- One of four supports that hold a cryopump's inlet baffle inside its cold shield and carry heat between them.
- Datum: axis of the baffle screw, 128 mm from the shield's centre.
- Outward: the shield's copper wall, 272 mm bore, joined permanently.
- Underside: a baffle arm 12 mm wide, with a 10 mm foil washer between. An M4 screw comes up through the arm and can reach 10.8 mm past the lug's face.
- The screw must come out for cleaning.
- Heat: up to 5 W, a quarter of the cold stage's 20 W.
- High vacuum, about 80 K, no trapped gas.
- 1,200 a year.

Copper is the natural choice for a heat path that is also soldered to copper. The lug is laser cut from 8 mm OFHC plate, so its curved end costs nothing extra: it follows a radius of 135.95 mm and lies against the 136 mm wall with room for solder.

It is 14 mm wide, a little more than the arm. With 14 × 8 mm of section and 8 mm from screw to wall, 5 W makes a drop of 5 × 0.008 / (500 × 0.000112) = 0.7 K.

The 8 mm thickness also gives the M4 thread two diameters of engagement, which soft copper needs if the screw is to be removed. The thread goes right through, so the longer screw can pass and no gas is trapped behind it. Tumbling takes off the burrs, and nickel keeps the surface bright.

The model, in OpenSCAD:

```openscad
// Lug.

$fn = 96;

SLIP = 0.1;
SHIELD_BORE = 272;
LUG_R = 128;
LUG_W = 14;
LUG_T = 8;

eps = 0.01;

module bore(d, z0, z1) {
    translate([0, 0, z0 - eps])
        cylinder(d = d, h = z1 - z0 + 2 * eps);
}

difference() {
    linear_extrude(LUG_T)
        intersection() {
            translate([-LUG_W / 2, -LUG_W / 2])
                square([2 * LUG_W, LUG_W]);
            translate([-LUG_R, 0])
                circle(d = SHIELD_BORE - SLIP, $fn = 720);
        }
    bore(4, 0, LUG_T);
}
```
